In a hand-operated bolt cutter, two of these parts, one on each side of the jaws, hold the two jaw pivots together. Measured from the point midway between them, the pivot bolts stand 19.95 mm to either side under load and have 10.9 mm shanks that must turn freely. A cut drives them apart with 35.6 kN, shared equally by the two parts. A loose roller, 6 mm in diameter and 8 mm long, lies at the midpoint between the jaws and must not fall out sideways. Bolt heads 16 mm across flats and 16 mm washers lie against the outer faces. The bolts' shoulders fix the width of the whole stack and leave the jaws only 0.2 mm of side play. Nothing may reach more than 17 mm ahead of the pivot line, where the work enters. 100,000 are needed a year.

This is a flat tension link, so it can be blanked from strip. I choose C45, hardened. At 27 mm wide and 5 mm thick, the section through a bore carries 17,800 / ((27 − 11) × 5) = 222 MPa. The part reaches 13.5 mm ahead of the pivots, inside the limit, and covers the roller.

The 11 mm bores are 39.8 mm apart, slightly less than the bolts, because the load presses each shank against the outer side of its bore. The rounded ends leave 6.6 mm of metal beyond the bores, more than the 5.5 mm strip is thick, so piercing does not burst them. The bores are then reamed to clean off the break-out.

Rolled strip can vary by as much as the whole side play. Both faces are therefore ground to 5 mm after hardening.

The part in FreeCAD (millimetres):

```python
"""Strap."""

import math

import FreeCAD as App
import Part
from FreeCAD import Vector

PIVOT_D = 11
PIN_PLAY = 0.1
SLACK = PIN_PLAY / 2
PIVOT = 20
STRAP_BORE = PIVOT - 2 * SLACK
STRAP_L, STRAP_W, STRAP_R = 64, 27, 3
STRAP_T = 5  # ground on both faces, as it sets the jaws' side play

corner_x = math.sqrt((STRAP_L / 2) ** 2 - (STRAP_W / 2) ** 2)

p1 = Vector(-corner_x, -STRAP_W / 2, 0)
p2 = Vector(corner_x, -STRAP_W / 2, 0)
p3 = Vector(corner_x, STRAP_W / 2, 0)
p4 = Vector(-corner_x, STRAP_W / 2, 0)

outline = Part.Wire([
    Part.LineSegment(p1, p2).toShape(),
    Part.Arc(p2, Vector(STRAP_L / 2, 0, 0), p3).toShape(),
    Part.LineSegment(p3, p4).toShape(),
    Part.Arc(p4, Vector(-STRAP_L / 2, 0, 0), p1).toShape(),
])
strap = Part.Face(outline).extrude(Vector(0, 0, STRAP_T))

corners = [e for e in strap.Edges if e.BoundBox.ZLength > STRAP_T / 2]
strap = strap.makeFillet(STRAP_R, corners)

for x in (STRAP_BORE, -STRAP_BORE):
    strap = strap.cut(Part.makeCylinder(PIVOT_D / 2, STRAP_T + 2, Vector(x, 0, -1)))

result = strap
Part.show(result)
```
